Each of two small servo motors in a robot's forearm drives a toothed belt and must be moved to tension it. Design the mount that serves both; 240 a year.

Datum: motor axis, belt running along x to a wheel on the +x side.
- Motor: 40 mm square face, pilot 30 mm, two M4 screws on a 46 mm circle at 45°. The motor stands above the mount, its shaft pointing down. The screws come through its 6 mm flange and can't be reached from below.
- Support: two level aluminium faces with M4 threads at x = ±13, y = ±37.
- The motor must move 2 mm either way along x.
- A fitter sets the tension by drawing the mount back with 70 N on a spring balance, then tightens it.
- Motor torque up to 1 N m.
- Room along x: 52 mm.

The screws come from the motor's side, so the mount itself must hold their threads. In 4 mm of S235 an M4 thread has nearly six turns, enough for a 1 N m motor, and the plate needs no nuts. It is laser-cut to 44 x 86 mm. Afterwards the 30 mm pilot is bored, since it sets the shaft's place, and the two holes are tapped. Zinc protects it.

Four slots take the fixing screws. Each is 4.5 mm wide with 4 mm between its end centres, which gives the 2 mm of travel each way. With that travel the plate sweeps 48 mm, inside the 52 mm allowed.

Two 4 mm eyes at x = -13, y = ±27 take the hooks of the spring balance. They lie evenly on both sides of the belt, so the pull doesn't twist the plate while its screws are tightened.

CAD program (build123d, mm):

```python
"""Motor plate."""

import functools
import math
from typing import NamedTuple
from build123d import *

DOWN = (0, 0, -1)
G1_8 = 9.728  # pipe thread G1/8
PITCH = {2.5: 0.45, 3: 0.5, 4: 0.7, 5: 0.8, 6: 1, 8: 1.25, G1_8: 0.907}
TAP_DRILL = {2.5: 2.05, 3: 2.5, 4: 3.3, 5: 4.2, 6: 5, 8: 6.8, G1_8: 8.8}
CLEAR = {2.5: 2.9, 3: 3.4, 4: 4.5, 5: 5.5, 6: 6.6, 8: 9}
LEAD_IN = 0.5


class Holes(NamedTuple):
    """A pattern of like holes. kind: drill, ream, tap, sink (flat floor) or seat (bored, with a lead-in)."""
    name: str
    kind: str
    d: float
    depth: float
    at: list
    way: tuple = DOWN
    through: bool = False


def polar(r, angle):
    return r * math.cos(math.radians(angle)), r * math.sin(math.radians(angle))


def ring_of(pcd, count, z, start=0, x=0):
    return [(x + px, py, z) for px, py in (polar(pcd / 2, start + k * 360 / count) for k in range(count))]


def grid(xs, ys, zs):
    return [(x, y, z) for z in zs for y in ys for x in xs]


def both(half, middle=0):
    return middle - half, middle + half


SMALL_PILOT = 30
SMALL_PCD = 46
WALL_Y = 37
MOTOR_PLATE, MOTOR_PLATE_SCREWS, BELT_TAKE_UP = (44, 86, 4), 26, 4
PULL_EYE_D, PULL_EYES = 4, grid([-13], both(27), [0])  # a spring balance hooks in here to tension the belt
SMALL_MOTOR_TAPS = Holes("motor", "tap", 4, MOTOR_PLATE[2], ring_of(SMALL_PCD, 2, MOTOR_PLATE[2], 45), through=True)
MOTOR_PLATE_HOLES = [Holes("motor pilot", "seat", SMALL_PILOT, MOTOR_PLATE[2], [(0, 0, MOTOR_PLATE[2])], through=True), SMALL_MOTOR_TAPS]
ON_BASE = (Align.CENTER, Align.CENTER, Align.MIN)
CUT = Mode.SUBTRACT


def rod(d, z0, z1, at=((0, 0),), mode=Mode.ADD, plane=Plane.XY):
    with Locations(*[plane.location * Pos(p[0], p[1], z0) for p in at]):
        Cylinder(d / 2, z1 - z0, align=ON_BASE, mode=mode)


def turned(profile, mode=Mode.ADD):
    """Revolves a closed list of (diameter, z)."""
    with BuildSketch(Plane.XZ) as half:
        Polygon(*[(d / 2, z) for d, z in profile], align=None)
    revolve(half.sketch, Axis.Z, mode=mode)


@functools.cache
def hole_shape(kind, d, depth, through):
    wall = [(d + 2 * LEAD_IN, 0), (d, LEAD_IN), (d, depth)] if kind == "seat" else [(d, 0), (d, depth)]
    if not through and kind == "tap":
        wall += [(TAP_DRILL[d], depth), (TAP_DRILL[d], depth + 2 * PITCH[d])]
    if not through and kind == "ream":
        wall += [(d - 0.2, depth), (d - 0.2, depth + 1)]
    point = 0 if through or kind in ("sink", "seat") else 0.18 * wall[-1][0]
    with BuildPart() as hole:
        turned([(0, 0), *wall, (0, wall[-1][1] + point)])
    return hole.part


def drill(*patterns):
    for holes in patterns:
        shape = hole_shape(holes.kind, holes.d, holes.depth, holes.through)
        with Locations(*[Plane(p, z_dir=holes.way).location for p in holes.at]):
            add(shape, mode=CUT)


def take_up_slots(spacing):
    with BuildSketch() as slots:
        with GridLocations(spacing, 2 * WALL_Y, 2, 2):
            SlotCenterToCenter(BELT_TAKE_UP, CLEAR[4])
    return slots.sketch


@functools.cache
def make_motor_plate():
    with BuildPart() as plate:
        with BuildSketch():
            RectangleRounded(*MOTOR_PLATE[:2], 3)
            add(take_up_slots(MOTOR_PLATE_SCREWS), mode=CUT)
        extrude(amount=MOTOR_PLATE[2])
        rod(PULL_EYE_D, 0, MOTOR_PLATE[2], PULL_EYES, CUT)
        drill(*MOTOR_PLATE_HOLES)
    return plate.part


result = make_motor_plate()
```
